Job: to hold the outer ring of a servo motor's front bearing in its aluminium flange, so that the shaft cannot shift along its axis.

- Bearing 6205: outside 52 mm; the outer ring's face runs in to 43.4 mm diameter, and the inner ring, 33.6 mm outside, turns.
- The outer ring stands 0.2 mm proud of the flange's boss and must be clamped, not just trapped.
- Four M4 threads in the boss, on a 63 mm circle at 90°.
- Measured from the ring's face, a turning rotor part begins 11 mm away.
- The stator's windings begin at 80 mm diameter.
- Axial shaft load 98 N, reversing.
- Inside a closed motor, fitted on the bench before the rotor; 5,000 a year.

A flat ring does this, and blanking it from mild steel in one stroke, outline and bore together, is the quick way at this number. Zinc keeps it from rusting.

The 45 mm bore leaves a land 3.5 mm wide on the outer ring and stays well clear of the inner one. The 72 mm outside clears the windings by 4 mm.

Thickness is what matters. The screws pull 5.5 mm outside the bearing's edge, so they try to twist the ring down into the 0.2 mm gap. Stiffness against that goes with the cube of thickness: 2 mm sheet would give way some fifteen times as far as 5 mm and could come to rest on the boss. I take 5 mm, so the pull stays on the bearing. With 4 mm screw heads the total is 9 mm, 2 mm short of the rotor.

The 4.5 mm holes are narrower than the sheet is thick, which is hard on a punch, so they are drilled in a jig.

CAD program (OpenSCAD, mm):

```openscad
// Bearing retainer.

$fn = 96;

CLEAR = 4.5;  // M4 clearance
RETAINER_CIRCLE = 63;
RETAINER_OD = 72;
RETAINER_ID = 45;
RETAINER_T = 5;

// The children and their three quarter turns about the axis.
module pinwheel() {
    for (a = [0, 90, 180, 270])
        rotate(a) children();
}

module retainer() {
    linear_extrude(RETAINER_T)
        difference() {
            circle(d = RETAINER_OD);
            circle(d = RETAINER_ID);
            pinwheel()
                rotate(45)
                    translate([RETAINER_CIRCLE / 2, 0])
                        circle(d = CLEAR);
        }
}

retainer();
```
